- Holds down the lid of a sheet-steel control box on an outdoor machine. One is needed at the front and one at the rear: 300 a year.
- It hangs from the lid's underside, which is flat 2 mm sheet. Datum: that underside, and the lid's middle.
- Two M6 screws come in level through the box wall, 86 to each side and 13 below the datum when the lid is shut. Each has a 60 degree point with a 1.5 mm tip, and its full diameter reaches 5.6 mm past this part.
- A soft gasket pushes the lid up with about 300 N, shared by four screws. Before closing, it holds the lid 1.6 mm too high; the screws must draw it down.
- The box's rim has an opening 188 deep and 307 wide, through which the part must pass.

The screws act as pins, so the part needs only plain holes that catch their points. A flat strip, welded by its upper edge to the lid, does this without threads that would have to line up.

The holes are 6.6 mm, with their centres 12.7 below the lid. The gasket lifts the lid until each hole's lower edge presses against the underside of its screw, and the lid then stands at its proper height. While the lid is still high, the hole's centre is 1.9 mm above the screw's. The pointed tip misses the edge by 0.65 mm, enters, and its cone pulls the lid down.

Each screw carries about 75 N, so 3 mm of DC01 sheet is plenty. The strip is 200 long and 21 high, which leaves 5 mm of metal under each hole. The lower corners are rounded at 4 mm, so that they don't catch hands or cables; in the rim each end has over 50 mm to spare. It is laser cut.

CAD program (FreeCAD, mm):

```python
"""Lid bar, drawn flat: x along it, y up, from the middle of its lower edge. The lid's underside is at y = LID_BAR_H."""

import FreeCAD as App
import Part
from FreeCAD import Vector

SIDES = (-1, 1)  # left, right
BOX_H = 125
SHEET_T = 2
LID_SCREW_X, LID_SCREW_Z = 86, 110
LID_BAR_L = 200
LID_BAR_H = 21
LID_BAR_T = 3
LID_HOLE = 6.6


def pair(spacing, centre):
    return [(centre[0] + i * spacing / 2, centre[1]) for i in SIDES]


LID_SCREWS = pair(2 * LID_SCREW_X, (0, LID_SCREW_Z))
LID_BAR_Z = BOX_H - SHEET_T - LID_BAR_H

bar = Part.makeBox(LID_BAR_L, LID_BAR_H, LID_BAR_T, Vector(-LID_BAR_L / 2, 0, 0))
lower_corners = [
    e for e in bar.Edges
    if abs(e.CenterOfMass.x) > LID_BAR_L / 2 - 0.01 and e.CenterOfMass.y < 0.01
]
bar = bar.makeFillet(4, lower_corners)

for x, z in LID_SCREWS:
    y = z - LID_BAR_Z + (LID_HOLE - 6) / 2
    bar = bar.cut(Part.makeCylinder(LID_HOLE / 2, LID_BAR_T + 2, Vector(x, y, -1)))

result = bar
Part.show(result)
```
